- One of two uprights that hold the foot of a ladder rack's leg between them. The foot must lie flat on the truck while the leg leans.
- Datum: top of the foot plate, on the leg's centre line; z up.
- Foot plate: 72 mm wide across the truck.
- Leg: 48 mm tube with two M18 bolts, at z = 31 and, when upright, z = 92. It leans by up to 12.9° each way, and can turn about the lower one by 13.9° before its end meets the foot plate.
- The upper bolt then locks the angle. Its washers are 55 mm across.
- Down load: 1.4 kN on each upright, with the overload factor included.
- 40,000 a year, exposed to road salt.

The lower bolt is the pivot and gets a round 19 mm hole. The upper one moves on an arc of 61 mm radius about it, so it runs in a curved slot 20 mm wide. The slot spans 24° each way; less the bolt's own radius, that allows about 15°, more than the leg needs.

The cheek is as wide as the foot plate, 72 mm, with straight sides to z = 100 and a half-round top. At the slot's ends 7 mm of plate is left to the edge. The 55 mm washers bridge the slot and press on the plate on both sides of it.

Plate of 4 mm S235 is enough: 1,400 / (18 × 4) is 19 MPa in bearing at the pivot. At 40,000 a year a blanking die makes outline, hole and slot. The cheek is tumbled, welded to the foot and powder coated.

The part in OpenSCAD (millimetres):

```openscad
// Cheek. z = 0 is the top of the foot plate; x = 0 is the middle of the cheek's thickness, not the leg's centre line.

$fn = 96;

PLATE = 4;
CORNER_R = 2;  // least corner of a stamped outline
CLEAR_18 = 19;  // ISO 273 clearance hole
FOOT_W = 72;
CHEEK_H = 100;
PIVOT_Z = 31;
LOCK_R = 61;
LOCK_SLOT_W = 20;
LOCK_SLOT_ANGLE = 24;

module cheek() {
    difference() {
        union() {
            translate([-FOOT_W / 2, 0]) square([FOOT_W, CHEEK_H]);
            translate([0, CHEEK_H]) circle(d = FOOT_W, $fn = 240);
        }
        translate([0, PIVOT_Z]) circle(d = CLEAR_18);
    }
}

module sector() {
    spread = CHEEK_H * tan(LOCK_SLOT_ANGLE);
    polygon([[0, 0], [spread, CHEEK_H], [-spread, CHEEK_H]]);
}

module slot() {
    offset(r = CORNER_R) offset(delta = -CORNER_R)
        intersection() {
            difference() {
                circle(r = LOCK_R + LOCK_SLOT_W / 2, $fn = 360);
                circle(r = LOCK_R - LOCK_SLOT_W / 2, $fn = 360);
            }
            sector();
        }
}

rotate([90, 0, 90])
    linear_extrude(height = PLATE, center = true)
        difference() {
            cheek();
            translate([0, PIVOT_Z]) slot();
        }
```
